The healthy hand's fist commands a training glove through a sensor in its palm. This part is the sensor's tray, under a lid that is designed separately.

Datum: the middle of the tray's underside; z up.

- The board is 57.2 × 21.2 × 1 mm, with 1.8 mm corners and a bare underside. Parts on it, a lithium pouch cell among them, rise 3.3 mm, and the lid's posts hold it down from above.
- A USB-C socket, 8.94 × 3.26 mm, stands on the board at x = 19 and overhangs its front edge by 1.2 mm. A lamp at x = 9.5 must be visible there too.
- The lid is 60.2 × 24.2 mm and sits at z = 7. It is closed for good.
- A clench of 100 N passes through the board into the tray's floor, which lies on the palm cloth.
- The palm is flat over 70 mm; a stretch pocket, open at the tray's front (toward -y), covers the tray, so edges must be smooth.
- 30,000 a year.

The tray lies in a closed fist, so it is kept thin: ABS, 60 × 24 × 7 mm, with 1.2 mm walls and floor. The outer bottom edge has a 1.8 mm radius for the hand and the pocket. Inside, the matching radius is 0.6 mm.

That inner radius would lift the board, which has only 0.2 mm of room at each side. Seven ribs, 0.4 mm high and 55 mm long, carry it clear. They also spread the clench: 7 × 55 × 0.7 = 270 mm² of rib takes 100 N at 0.4 MPa on average.

The front wall has a notch for the socket, 9.8 mm wide at the bottom and 10.6 mm at the rim, and a narrow slot for the lamp. Both are open at the top, so the board drops straight in and the mould's core forms them without a slide. The walls lean out by 1° for release, and their plain rim is ready for the lid to be welded on.

The part in build123d (millimetres):

```python
"""Sensor case. Holds the board and the cell, in the pocket on the palm"""

import math
from build123d import *

DRAFT = 1
CASE = (60, 24, 7)
CASE_WALL = 1.2
CASE_FILLET = CASE_WALL / 2  # between its floor and its walls; outside, one wall more
BED_RIBS, BED_PITCH, BED_RIB = 7, 3, (55, 0.7, 0.4)  # low ribs on the floor carry the board clear of that fillet
SENSOR_BED = CASE_WALL + BED_RIB[2]
SENSOR_BOARD = (57.2, 21.2, 1)
CHARGE_AT = 19
LAMP_AT = 9.5


def outline(corners):
    """A face through corners (x, y) or (x, y, radius)."""
    with BuildSketch() as face:
        with BuildLine():
            Polyline([c[:2] for c in corners], close=True)
        make_face()
        for radius in sorted({c[2] for c in corners if len(c) > 2}):
            fillet([v for v in face.vertices() if any(c[2:] == (radius,) and math.dist(c[:2], (v.X, v.Y)) < 0.001 for c in corners)], radius)
    flat = face.face()
    return flat if flat.normal_at().Z > 0 else -flat


def band(x0, x1, y0, y1, radius=None):
    return [(x, y, radius) if radius else (x, y) for x, y in ((x0, y0), (x1, y0), (x1, y1), (x0, y1))]


def centred(wide, long, radius=None):
    return band(-wide / 2, wide / 2, -long / 2, long / 2, radius)


def mirrored(half):
    return half + [(-c[0], *c[1:]) for c in half[::-1]]


def case_body(inset=0, draft=DRAFT):
    with BuildPart() as body:
        extrude(Pos(0, 0, inset) * outline(centred(CASE[0] - 2 * inset, CASE[1] - 2 * inset, 3 - inset)), CASE[2] - inset, taper=-draft)
        fillet(body.faces().sort_by(Axis.Z)[0].edges(), CASE_FILLET + CASE_WALL - inset)
    return body.part


def charge_notch():
    """The charging socket's mouth and the lamp's slot, at the pocket's open side"""
    with BuildPart() as notch:
        with BuildSketch(Plane.XZ.offset(CASE[1] / 2)):
            with Locations((CHARGE_AT, 0)):
                add(outline(mirrored([(4.9, SENSOR_BED + 0.3), (5.3, CASE[2])])))
            with Locations((LAMP_AT, 0)):
                add(outline(mirrored([(0.8, SENSOR_BED + SENSOR_BOARD[2]), (1.1, CASE[2])])))
        extrude(amount=CASE_WALL + 0.1, both=True)
    return notch.part


with BuildPart() as piece:
    add(case_body())
    add(case_body(CASE_WALL), mode=Mode.SUBTRACT)
    add(charge_notch(), mode=Mode.SUBTRACT)
    with BuildSketch(Plane.XY.offset(CASE_WALL)):
        with GridLocations(0, BED_PITCH, 1, BED_RIBS):
            Rectangle(*BED_RIB[:2])
    extrude(amount=BED_RIB[2], taper=DRAFT)

result = piece.part
```
